Four motor leads pass along the roll axis of a robot's forearm, through the middle of a hollow gearbox. They need a guard against what spins round them.

All distances run from the bottom of the seat that holds the guard:
- 0 to 12 mm: a bore of 25.1 mm in the forearm's flange. The guard turns with this flange, at up to 375°/s.
- 12 to 84 mm: gearbox and belt pulley, bore 29 mm, spinning at up to 3,125 rpm.
- 90 to 95 mm: a fixed motor plate with a 30 mm wide slot.
- From 226 mm on the leads bend away.

The leads are 5 mm each, 12 mm as a bundle, and twist by half a turn either way. The guard carries nothing but their touch and a bought nylon bush, which is pressed into its free end and rounds it for the leads. The bush fits a 21 mm bore, leaves 18 mm clear, and has a 26 mm collar that must pass the 29 mm bores when the guard is put in.

Nothing here loads the guard, so a length of drawn 6061 tube does, sawn and deburred. Any other process would only add cost.

The outside is 25 mm. It fits the flange's bore with 0.05 mm a side for glue, and runs 2 mm clear of the spinning 29 mm bores. Drawn tube can come 0.1 mm over size, which would fill the glue gap; such a length is skimmed to 25 mm over the 12 mm that go into the seat. A 2 mm wall leaves 21 mm inside, and 18 mm within the bush, so the 12 mm bundle can twist without being squeezed.

At 174 mm the tube passes gearbox, pulley and motor plate, and ends 52 mm before the leads begin to bend. Its free end hangs 162 mm out of the seat; being light and slow, it needs no second support.

The part in build123d (millimetres):

```python
"""Roll tube."""

import math
from functools import cache
from build123d import *

def chamfered(profile):
    """Corners (radius, height); a third number chamfers that corner."""
    points = []
    for k, (r, z, *cut) in enumerate(profile):
        for r2, z2, *_ in [profile[k - 1], profile[(k + 1) % len(profile)]] if cut else []:
            share = cut[0] / math.dist((r, z), (r2, z2))
            points.append((r + (r2 - r) * share, z + (z2 - z) * share))
        points += [] if cut else [(r, z)]
    return points


def turned(profile, at=Location(), mode=Mode.ADD):
    """Revolves a profile about z."""
    section = Face(Wire.make_polygon([(r, 0, z) for r, z in chamfered(profile)]))
    add(at * Solid.revolve(section, 360, Axis.Z), mode=mode)


def sleeve(inner, outer, low, high, mode=Mode.ADD):
    turned([(inner, low), (outer, low), (outer, high), (inner, high)], mode=mode)


ROLL_TUBE = (25, 2, 174)  # diameter, wall, length


@cache
def make_roll_tube():
    with BuildPart() as tube:
        sleeve(ROLL_TUBE[0] / 2 - ROLL_TUBE[1], ROLL_TUBE[0] / 2, 0, ROLL_TUBE[2])
    return tube.part


result = make_roll_tube()
```
